The last link of a robot's wrist nods about one axis (z) and carries the reducer that turns the tool about another (x). Datum: where they cross.

- Nodding reducer: output face at z = 48, spigot 136, twelve M10 on 114; its case, 172 across, begins at z = 56.
- Opposite: bearing 50 x 80 x 16 from z = -62 outward, then a seal 55 x 80 x 8.
- Tool reducer: flange face at x = 170, 180 across; spigot 146, back to x = 122; twelve M8 on 163.
- Its input shaft: sealed bearing 47 x 14 at x = 50 to 64, thrust forward. Two mitre gears, 43 across, mesh at the datum; one goes in with this shaft.
- Fork cheeks at z = ±96. Its zeroing pin ends 74 mm from the z axis at z = -68, 138° from x toward y when the wrist stands at its zeroing angle.
- Gauge bracket: seat at z = 94, M5 at x = 143 and 159.
- Oil-filled: the mitre gears and the tool reducer share one bath. Nodding torque 2,700 Nm at worst.
- 300 a year; weight counts.

Weight at the end of the arm loads every axis, and the inside is a crossing of two bores, so I cast it in A356 over one core.

It is a 150 mm hub along z with a barrel along x. The barrel stays about 50 mm in radius out to x = 86, because the nodding reducer's case stands in the way up to there. Beyond it widens to 90 for the tool reducer's flange, still inside the cheeks. The hub's draft brings its wall to 72.6 mm radius at the zeroing pin, which finds its notch there.

Twelve M10 screws at 43 kN each hold 12 x 43 x 0.1 x 57 mm = 2,900 Nm by friction, just above the worst torque. Their threads are 21 deep, as aluminium needs.

Behind the 47 mm bearing seat a 43.5 mm passage lets the mitre gear through with its shaft. A circlip groove takes the thrust. Two tapped holes serve for filling and draining oil, and a milled pad carries the gauge bracket.

Both holes open behind the sealed input bearing, which fills its bore and alone would leave the tool reducer dry. So two 7 mm oil ways, drilled before the seat is bored, lead past it at y = ±24. They reach 4 mm outside the bearing and 2.7 mm outside the circlip's groove, and leave the bearing nine tenths of its seat. With x level and y upright, oil runs forward through the lower one while air comes back through the upper; with the tool pointing up, the reducer drains through both.

CAD program (CadQuery, mm):

```python
"""Swivel housing."""

import math
import cadquery as cq


class Holes:
    """Like holes. Each place lies on the face, z out of it. With a thread length, d is the thread's size."""

    def __init__(self, places, d, depth, thread=0, fine=0):
        self.places = places
        self.d = d
        self.depth = depth
        self.thread = thread
        self.fine = fine

    @property
    def pitch(self):
        return self.fine or PITCH[self.d]

    @property
    def drill(self):
        return round(self.d - self.pitch + 0.01, 1) if self.thread else self.d


def polar(r, angle):
    return r * math.cos(math.radians(angle)), r * math.sin(math.radians(angle))


def circle_of(face, d, count, first=0):
    return [face * cq.Location((*polar(d / 2, first + 360 * k / count), 0)) for k in range(count)]


def level(z):
    return cq.Location((0, 0, z))


def radial(r, angle, z, rise=0):
    """A place on a round wall about z, facing out; rise tips it up by the wall's draft."""
    return cq.Location((0, 0, 0), (0, 0, 1), angle) * cq.Location((r, 0, z), (0, 1, 0), 90 - rise)


A5_POSE = -67
FORWARD = cq.Location(cq.Plane.YZ())
PITCH = {3: 0.5, 4: 0.7, 5: 0.8, 6: 1, 8: 1.25, 10: 1.5, 12: 1.75, 16: 2, 20: 2.5, 24: 3}
TIGHT = 0.02  # on the diameter: a press fit
DRAFT = 2
LEAD_IN = 1
GAUGE_REACH = 20
NOTCH = (5, 0.5)
BEARING = {6010: 80, 6204: 47}  # outside
BEARING_SEAT = {number: outside - TIGHT for number, outside in BEARING.items()}  # N6
WRIST_PILOT = 4
WRIST_STOCK = 3
CARTRIDGE_START = 62
CARRIER_5_START = 48
GAUGE_5 = radial(72.8 + GAUGE_REACH, 205, -68, DRAFT)
SWIVEL_HUB, SWIVEL_Z, SWIVEL_FRONT, SWIVEL_ROOM = 150, (-87, 52), 170, 52
SWIVEL_BARREL = [(46, 20), (50, 86), (90, 118)]  # radius, distance from the z axis
CASE_6_SEAT = (146, 50)  # bore, depth
FLANGE_BEARING_Z = 50
CIRCLIP_GROOVE = (49.5, 64, 64 + 1.85)  # DIN 472 47 x 1.75, against the mitre gear's thrust
MITRE_PASSAGE = 43.5
GAUGE_6 = cq.Location((201, 0, 80 + GAUGE_REACH))  # in a holder that reaches over the tool flange's rim
HOLDER_T = 6
HOLDER_PAD = (34, 24)
HOLDER_SCREWS = [cq.Location((-x, 0, -HOLDER_T)) for x in (42, 58)]
HOLDER_SEAT = GAUGE_6 * cq.Location((-50, 0, -HOLDER_T))
OIL_6 = [radial(SWIVEL_HUB / 2, angle, 0) for angle in (120, -120)]
SWIVEL_HOLES = {
    "carrier 5": Holes(circle_of(level(CARRIER_5_START), 114, 12, 15), 10, 24, 21),
    "case 6": Holes(circle_of(FORWARD * level(SWIVEL_FRONT), 163, 12, 15), 8, 20, 16),
    "holder": Holes([GAUGE_6 * p for p in HOLDER_SCREWS], 5, 15, 12),
    "notch": Holes([cq.Location((0, 0, 0), (0, 0, 1), A5_POSE) * GAUGE_5 * level(-GAUGE_REACH)], *NOTCH),
    "oil": Holes(OIL_6, 10, 51, 12, fine=1),
    "oil ways": Holes(circle_of(FORWARD * level(71), 48, 2), 7, 29),  # past the sealed input bearing, from the mitre gears to the tool reducer
}


def slope(length, draft):
    return length * math.tan(math.radians(draft))


def revolved(corners):
    """What a half section of (radius, height) sweeps about z."""
    return cq.Workplane("XZ").polyline(corners).close().revolve(360, (0, 0, 0), (0, 1, 0))


def holder_pad(z):
    """The section of the holder's pad at that height from its finished face."""
    more = slope(WRIST_STOCK - z, 5)
    return cq.Sketch().rect(HOLDER_PAD[0] + 2 * more, HOLDER_PAD[1] + 2 * more).vertices().fillet(4 + more)


def drill(holes):
    """Drilled holes, tapped where they have a thread; they end in the drill's point."""
    r = holes.drill / 2
    point = r / math.tan(math.radians(59))
    mouth = [(holes.d / 2, 1), (holes.d / 2, -holes.thread), (r, -holes.thread)] if holes.thread else [(r, 1)]
    bore = revolved([(0, 1), *mouth, (r, -holes.depth), (0, -holes.depth - point)]).val()
    return cq.Compound.makeCompound([bore.moved(place) for place in holes.places])


# the barrel about x, the hub about z and the pad for the gauge's holder
barrel = (
    cq.Sketch()
    .polygon([
        (SWIVEL_BARREL[0][1], 0),
        (SWIVEL_FRONT, 0),
        (SWIVEL_FRONT, SWIVEL_BARREL[-1][0]),
        *[(x, r) for r, x in SWIVEL_BARREL[::-1]],
        (SWIVEL_BARREL[0][1], 0),
    ])
    .vertices(">>X[1] or >>X[2]")
    .fillet(20)
)
bottom, top = SWIVEL_Z
hub = revolved([
    (0, bottom),
    (SWIVEL_HUB / 2 - slope(-bottom, DRAFT), bottom),
    (SWIVEL_HUB / 2, 0),
    (SWIVEL_HUB / 2 - slope(top, DRAFT), top),
    (0, top),
])
pad = (
    cq.Workplane(cq.Plane(HOLDER_SEAT * level(-10)))
    .placeSketch(holder_pad(-10), holder_pad(0).moved(level(10)))
    .loft(ruled=True)
)
swivel = (
    cq.Workplane("XY")
    .placeSketch(barrel)
    .revolve(360, (0, 0, 0), (1, 0, 0))
    .union(hub)
    .union(pad)
)

# the room about z, down to the seat of the 6010
seat_r = BEARING_SEAT[6010] / 2
mouth_r = BEARING[6010] / 2 - WRIST_STOCK
well = revolved([
    (0, 25),
    (SWIVEL_ROOM / 2, 25),
    (SWIVEL_ROOM / 2, 2 - CARTRIDGE_START),
    (mouth_r, 2 - CARTRIDGE_START),
    (mouth_r - slope(2, DRAFT), -CARTRIDGE_START),
    (seat_r, -CARTRIDGE_START),
    (seat_r, bottom + LEAD_IN),
    (seat_r + LEAD_IN, bottom),
    (0, bottom),
])

# the pilot of carrier 5
pilot = revolved([
    (0, top),
    (136 / 2 + LEAD_IN, top),
    (136 / 2, top - LEAD_IN),
    (136 / 2, top - WRIST_PILOT),
    (0, top - WRIST_PILOT),
])

# the room about x: mitre passage, seat of the 6204 with its circlip, and seat of case 6
flange_r = BEARING_SEAT[6204] / 2
groove_r = CIRCLIP_GROOVE[0] / 2
case_r = CASE_6_SEAT[0] / 2
case_x = SWIVEL_FRONT - CASE_6_SEAT[1]
cone_end = SWIVEL_BARREL[2][1]
front = (
    cq.Workplane("XY")
    .polyline([
        (12, 0),
        (12, MITRE_PASSAGE / 2),
        (FLANGE_BEARING_Z, MITRE_PASSAGE / 2),
        (FLANGE_BEARING_Z, flange_r),
        (CIRCLIP_GROOVE[1], flange_r),
        (CIRCLIP_GROOVE[1], groove_r),
        (CIRCLIP_GROOVE[2], groove_r),
        (CIRCLIP_GROOVE[2], flange_r),
        (70 - LEAD_IN, flange_r),
        (70, flange_r + LEAD_IN),
        (70, 56 / 2),
        (cone_end, 56 / 2 + slope(cone_end - 70, 33)),
        (cone_end, case_r - WRIST_STOCK),
        (case_x, case_r - WRIST_STOCK),
        (case_x, case_r),
        (SWIVEL_FRONT - LEAD_IN, case_r),
        (SWIVEL_FRONT, case_r + LEAD_IN),
        (SWIVEL_FRONT, 0),
    ])
    .close()
    .revolve(360, (0, 0, 0), (1, 0, 0))
)

swivel = swivel.cut(well).cut(pilot).cut(front)
for holes in SWIVEL_HOLES.values():
    swivel = swivel.cut(drill(holes))

result = swivel
```
